Body of a wall-mounted solar flood light, IP65. It carries everything and cools 13 W of LEDs; 60,000 a year. Datum: centre of the front rim, z rearwards, mm.

Front cover, 195.2 × 160.2, sits at z 0: M3 at (0, ±75.5), (±74, ±75.5), (±93, ±37.5).
Glass 174 × 139, R9; its seal, 0.8 wider all round, presses on z 3.
Board at z 41: M3 at (±51, 0), (±51, 52), (0, 36.6). Five LED rows, 77 long, pitch 7.5, cathodes about y 36.6; hot parts at (28, 1), (−38, 8.5); connector pins, soldered at the back, at x 64 to 65, y 7 to 34.
Battery Ø33 × 146, axis y −32.5, z 30.5; strap screws M3 at (±28, −10), (±28, −55), z 41.
Reflector at z 6.3: M3 at (±79, ±45).
Bracket arms against x ±98: M6 at y −10, z 17; 50 N.
M12 gland: x 48.5, z 29, lower wall. Vent: −x wall, y −26, z 34.

Heat and volume together point to pressure die casting in aluminium A380, powder-coated. Walls are 2 mm, and the tub leans 5 degrees so that it leaves the die.

A rib stands behind each LED row and each hot part, and a thinner one supports the board beside the connectors. The M3 holes are cored 2.85 mm for thread-forming screws. All are blind, so none can leak.

The seal lands at z 3 inside a fence with 0.3 mm of play. Fence top and screw bosses share the level z 0, where the cover bottoms. The flange is cored out round them to keep the section even.

Each pivot ear is 6.5 mm thick, with a hub that gives 9 mm of M6 thread. The hub ends nearly 5 mm short of the tub, so the tapped hole stays outside the sealed room. Two webs tie the ear to the wall. An outer face without draft over the ear's 19.5 mm would drag in the die. The face is therefore cast with 1 degree of draft and 0.3 mm of stock at its top, which makes 0.64 mm at its foot, and is milled flat at x ±98 when the pivot hole is drilled. The cutter stays 1 mm above the flange, to spare it; the bracket's arms, 20 mm wide, pass the ear at least 1.7 mm above the flange. Pivot, gland and vent holes are drilled after casting. Low diamond ribs on the back and walls stop short of the gland's sealing ring. The clearance round the ring nicks two wall ribs, and if cast, these 0.4 mm steps would be undercuts in a die that opens along z. The ribs are therefore cast whole there, and spot-faced 16.5 mm across, down to the wall, when the gland hole is drilled.

The model, in CadQuery:

```python
"""Housing."""

import cadquery as cq
from math import copysign, cos, radians, sin, tan

LENGTH, WIDTH, HEIGHT, CORNER = 200, 165, 51, 16
FLANGE_H = 5
TUB_L, TUB_W, TUB_CORNER, TUB_EDGE, LEAN = 170.5, 134.5, 7.5, 5, 5  # length and width at the flange
ROOT = 1
WALL, DRAFT, INNER_ROOT = 2, 3, 0.6
DIAMONDS, DIAMOND_FIRST, DIAMOND_PITCH, DIAMOND_ASPECT = 9, 10, 16.3, 0.78  # half diagonals along x, and y to x
RIB_W, RIB_H, RIB_DRAFT = 0.8, 0.4, 0.5
BOSS_D, BOSS_H, BOSS_EDGE, TIE_D = 6, 3.2, 0.6, 2.6
BOSS_X, BOSS_Y, END_BOSS_X, END_BOSS_Y = 74, 75.5, 93, 37.5
PIVOT_Y, PIVOT_Z, PIVOT_THREAD = -10, 17, 6  # M6
EAR_X, EAR_T, EAR_W, EAR_H, EAR_LEAN, EAR_CORNER = 98, 6.5, 24, 19.5, 10, 6
EAR_DRAFT, EAR_STOCK, EAR_STEP = 1, 0.3, 1  # outer face as cast, with stock at its top; milled to a step above the flange
WEB_H, WEB_T, WEB_STEP = 12.5, 1.4, 0.4
HUB_W, HUB_H, HUB_CORNER, PIVOT_GRIP = 12, 17.5, 4.5, 9  # hub behind each ear, for 1.5 d of thread
EAR_CORE_L, EAR_CORE_W, EAR_CORE_H = 17, 3.5, 8
GLAND_X, GLAND_Z, GLAND_HOLE = 48.5, 29, 12.2  # hole for an M12 x 1.5 gland
GLAND_SEAT = 16.5  # spot face through the ribs, for the gland's sealing ring
VENT_Y = -26
VENT_Z = 34
VENT_HOLE = 2.5
LAND_Z, FLOOR_Z = FLANGE_H - WALL, HEIGHT - WALL
POST_D, POST_H, POST_DRAFT = 6, 8, 1.5
SEAT_Z = FLOOR_Z - POST_H
HEAT_RIB_L, HEAT_RIB_W, SHORT_RIB_L, SUPPORT_L, SUPPORT_W, END_STOP_L = 87, 3.2, 16, 30, 2, 11
PILOT_D, PILOT_DRAFT, BOSS_PILOT = 2.85, 0.7, 6.7  # cored holes for DIN 7500 M3, and their depth in the flange bosses
GLASS_L = 174
GLASS_W = 139
GLASS_CORNER = 9
SEAL_T = 0.8
SEAL_PLAY, FENCE_W, FENCE_LEAN = 0.3, 1.6, 8  # a fence on the flange centres the seal
BOARD_Y = 26
LED_ROWS = 5
LED_PITCH_Y = 7.5
FIELD_Y = 9
HEAT_RIB_Y = FIELD_Y + 1.6  # behind the LEDs' cathodes
BOARD_HOLES = [(x, y) for x in (-51, 51) for y in (-26, 26)] + [(0, HEAT_RIB_Y)]
CHARGER, DRIVER, SUPPORT = (-28, -25), (38, -17.5), (-59, -6)  # ribs behind the hot parts and beside the connectors
REFLECTOR_T = 1.6
REFLECTOR_Z = 4.7
REFLECTOR_SCREWS = [(x, y) for x in (-79, 79) for y in (-45, 45)]
PACK_L = 146
PACK_Y = -32.5
STRAP_X = 28
STRAP_HOLES = 45
FRAME_SCREWS = ([(x, y) for x in (-BOSS_X, 0, BOSS_X) for y in (-BOSS_Y, BOSS_Y)]
                + [(x, y) for x in (-END_BOSS_X, END_BOSS_X) for y in (-END_BOSS_Y, END_BOSS_Y)])
BOARD_SCREWS = [(-x, BOARD_Y + y) for x, y in BOARD_HOLES]
STRAP_SCREWS = [(x, PACK_Y + s * STRAP_HOLES / 2) for x in (-STRAP_X, STRAP_X) for s in (-1, 1)]
PILOTS = ((FRAME_SCREWS, 0, BOSS_PILOT), (BOARD_SCREWS + STRAP_SCREWS, SEAT_Z, POST_H),  # places, level, depth
          (REFLECTOR_SCREWS, REFLECTOR_Z + REFLECTOR_T, POST_H))
GLAND_PLANE = cq.Plane((GLAND_X, -TUB_W / 2 + (GLAND_Z - FLANGE_H) * tan(radians(LEAN)), GLAND_Z),
                       xDir=(1, 0, 0), normal=(0, -cos(radians(LEAN)), sin(radians(LEAN))))
VENT_PLANE = cq.Plane((-TUB_L / 2 + (VENT_Z - FLANGE_H) * tan(radians(LEAN)), VENT_Y, VENT_Z),
                      xDir=(0, 1, 0), normal=(cos(radians(LEAN)), 0, -sin(radians(LEAN))))


def level(z):
    return cq.Workplane("XY", origin=(0, 0, z))


def rounded(length, width, corner):
    return cq.Sketch().rect(length, width).vertices().fillet(corner)


def pane(grow=0.0):
    """The outline of the glass, grown all round."""
    return rounded(GLASS_L + 2 * grow, GLASS_W + 2 * grow, GLASS_CORNER + grow)


def tub(inset):
    """The tub from the rim's level up, with its faces moved in by inset."""
    grow = FLANGE_H * tan(radians(LEAN)) - inset / cos(radians(LEAN))
    return (
        level(0)
        .rect(TUB_L + 2 * grow, TUB_W + 2 * grow)
        .extrude(HEIGHT - inset, taper=LEAN)
        .edges(">>Z[1]").fillet(TUB_CORNER - inset)
        .faces(">Z").edges().fillet(TUB_EDGE - inset)
    )


def diamond_ribs():
    """Nested diamonds on the back, which run on down the walls."""
    side = DIAMOND_ASPECT / (1 + DIAMOND_ASPECT**2) ** 0.5  # distance of a side per mm of half diagonal
    root = RIB_W / 2 + (HEIGHT - FLANGE_H) * tan(radians(RIB_DRAFT))
    tip = root - HEIGHT * tan(radians(RIB_DRAFT))

    def diamond(a):
        b = a * DIAMOND_ASPECT
        return (
            level(FLANGE_H)
            .polyline([(a, 0), (0, b), (-a, 0), (0, -b)])
            .close()
            .extrude(HEIGHT, taper=RIB_DRAFT)
        )

    ribs = cq.Workplane()
    for k in range(DIAMONDS):
        a = DIAMOND_FIRST + k * DIAMOND_PITCH
        # the inside widens upwards, with sharp corners
        inside = diamond(a - tip / side).mirror("XY", (0, 0, FLANGE_H + HEIGHT / 2))
        ribs = ribs.union(diamond(a + root / side).cut(inside))
    return ribs.intersect(tub(-RIB_H))


def ear():
    """A pivot ear with its hub, and the two webs that tie it to the wall."""
    slope = tan(radians(DRAFT))
    part = cq.Workplane()
    for width, height, lean, corner, thick in ((EAR_W, EAR_H, EAR_LEAN, EAR_CORNER, EAR_T),
                                               (HUB_W, HUB_H, DRAFT, HUB_CORNER, PIVOT_GRIP)):
        outline = (
            cq.Sketch()
            .push([(0, height / 2)]).trapezoid(width, height, 90 - lean)
            .reset().vertices(">Y").fillet(corner)
        )
        plate = (
            cq.Workplane("YZ", origin=(EAR_X + thick, PIVOT_Y, FLANGE_H))
            .placeSketch(outline)
            .extrude(-3 * thick)
        )
        top = FLANGE_H + height
        profile = (
            cq.Workplane("XZ", origin=(0, PIVOT_Y, 0))
            .polyline([(EAR_X + EAR_STOCK + height * tan(radians(EAR_DRAFT)), FLANGE_H), (EAR_X + EAR_STOCK, top),
                       (EAR_X - thick + (top - PIVOT_Z) * slope, top),
                       (EAR_X - thick + (FLANGE_H - PIVOT_Z) * slope, FLANGE_H)])
            .close()
            .extrude(width, both=True)
        )
        part = part.union(plate.intersect(profile))
    foot = EAR_W / 2 - WEB_STEP
    top = foot - WEB_H * tan(radians(EAR_LEAN))
    webs = (
        cq.Workplane("YZ", origin=(EAR_X - EAR_T / 2, PIVOT_Y, FLANGE_H))
        .polyline([(foot, 0), (top, WEB_H), (top - WEB_T, WEB_H), (top - WEB_T - WEB_H * slope, 0)])
        .close()
        .extrude(TUB_L / 2 - WALL - EAR_X + EAR_T / 2)
        .mirror("XZ", (0, PIVOT_Y, 0), union=True)
    )
    return part.union(webs)


def posts():
    """What stands on the floor: seats for the board, the straps and the reflector, and the battery's end stops."""
    rows = [(0, BOARD_Y + HEAT_RIB_Y + (k - (LED_ROWS - 1) / 2) * LED_PITCH_Y) for k in range(LED_ROWS)]
    end_stop_x = (PACK_L + SUPPORT_W + 2) / 2
    part = (
        level(SEAT_Z)
        .pushPoints(rows).slot2D(HEAT_RIB_L, HEAT_RIB_W)  # a rib behind each row of LEDs
        .pushPoints([(-x, BOARD_Y + y) for x, y in (CHARGER, DRIVER)]).slot2D(SHORT_RIB_L, HEAT_RIB_W)
        .pushPoints([(-SUPPORT[0], BOARD_Y + SUPPORT[1])]).slot2D(SUPPORT_L, SUPPORT_W, 90)
        .pushPoints([(-end_stop_x, PACK_Y), (end_stop_x, PACK_Y)]).slot2D(END_STOP_L, SUPPORT_W, 90)
        .extrude(POST_H + 1, taper=-DRAFT)
    )
    screw_posts = (
        level(SEAT_Z)
        .pushPoints(BOARD_SCREWS + STRAP_SCREWS)
        .circle(POST_D / 2)
        .extrude(POST_H + 1, taper=-DRAFT)
    )
    reflector_posts = level(REFLECTOR_Z + REFLECTOR_T)
    wall = TUB_L / 2 - WALL
    for x, y in REFLECTOR_SCREWS:
        reflector_posts = (
            reflector_posts
            .pushPoints([(copysign(wall, x), y)])
            .slot2D(2 * (wall - abs(x)) + POST_D, POST_D)
        )
    reflector_posts = reflector_posts.extrude(FLOOR_Z - REFLECTOR_Z, taper=-POST_DRAFT)
    return part.union(screw_posts).union(reflector_posts)


drilled = True  # and milled; False leaves the bare casting

housing = (
    level(0)
    .placeSketch(rounded(LENGTH, WIDTH, CORNER))
    .extrude(FLANGE_H, taper=DRAFT)
    .union(tub(0))
)
flange = housing.faces("|Z").faces(">Z[1]").val()
housing = housing.newObject(flange.innerWires()[0].Edges()).fillet(ROOT)
ribs = diamond_ribs()
if drilled:  # the ribs are cast whole, and spot-faced down to the wall with the gland hole
    ribs = ribs.cut(cq.Workplane(GLAND_PLANE).circle(GLAND_SEAT / 2).extrude(1.5 * WALL, both=True))
housing = housing.union(ribs)
housing = housing.union(ear()).union(ear().mirror("YZ"))

# blind screw bosses, each tied to the wall by a low rib
bosses = (
    level(FLANGE_H)
    .pushPoints(FRAME_SCREWS)
    .circle(BOSS_D / 2)
    .extrude(BOSS_H, taper=DRAFT)
    .faces(">Z").edges().fillet(BOSS_EDGE)
)
housing = housing.union(bosses)
for x, y in FRAME_SCREWS:
    inward = (0, -y, 0) if abs(y) == BOSS_Y else (-x, 0, 0)
    tie = (
        cq.Workplane(cq.Plane((x, y, FLANGE_H), xDir=(0, 0, 1), normal=inward))
        .circle(TIE_D / 2)
        .extrude(BOSS_Y - TUB_W / 2 + 1)
    )
    housing = housing.union(tie)

# seat of the window within its fence, coring round it and under the ears, and the room inside
fence = SEAL_T + SEAL_PLAY + LAND_Z * tan(radians(FENCE_LEAN))
rim = level(0).placeSketch(pane(fence + FENCE_W)).extrude(LAND_Z, taper=-DRAFT)
for x, y in FRAME_SCREWS:
    cx, cy = (x, copysign(GLASS_W / 2, y)) if abs(y) == BOSS_Y else (copysign(GLASS_L / 2, x), y)
    lug = (
        level(0)
        .pushPoints([(cx, cy)])
        .slot2D(2 * (abs(x - cx) + abs(y - cy)) + BOSS_D, BOSS_D, 90 if abs(y) == BOSS_Y else 0)
        .extrude(LAND_Z, taper=-DRAFT)
    )
    rim = rim.union(lug)
recess = (
    level(0)
    .placeSketch(rounded(LENGTH - 2 * WALL, WIDTH - 2 * WALL, CORNER - WALL))
    .extrude(LAND_Z, taper=DRAFT)
    .cut(rim)
    .union(level(0).placeSketch(pane(fence)).extrude(LAND_Z, taper=FENCE_LEAN))
    .faces(">Z").edges().fillet(INNER_ROOT)
)
housing = housing.cut(recess)
ear_cores = (
    cq.Workplane("XY", origin=(0, PIVOT_Y, LAND_Z))
    .rarray(2 * EAR_X - EAR_T - 1, 1, 2, 1)
    .slot2D(EAR_CORE_L, EAR_CORE_W, 90)
    .extrude(EAR_CORE_H, taper=DRAFT)
)
housing = housing.cut(ear_cores)
room = tub(WALL).cut(posts())
floor = room.faces(">Z").val()
room = room.newObject([edge for wire in floor.innerWires() for edge in wire.Edges()]).fillet(INNER_ROOT)
housing = housing.cut(room)

for places, z, depth in PILOTS:
    housing = housing.cut(level(z).pushPoints(places).circle(PILOT_D / 2).extrude(depth, taper=PILOT_DRAFT))

if drilled:
    for s in (-1, 1):
        stock = (
            cq.Workplane("YZ", origin=(s * EAR_X, PIVOT_Y, FLANGE_H + EAR_STEP))
            .rect(EAR_W, EAR_H, centered=(True, False))
            .extrude(s * EAR_T)
        )
        housing = housing.cut(stock)
        pivot = (
            cq.Workplane("YZ", origin=(s * EAR_X, PIVOT_Y, PIVOT_Z))
            .circle(PIVOT_THREAD / 2)
            .extrude(-s * (PIVOT_GRIP + 1))
        )
        housing = housing.cut(pivot)
    housing = housing.cut(cq.Workplane(GLAND_PLANE).circle(GLAND_HOLE / 2).extrude(1.5 * WALL, both=True))
    housing = housing.cut(cq.Workplane(VENT_PLANE).circle(VENT_HOLE / 2).extrude(1.5 * WALL, both=True))

result = housing
```
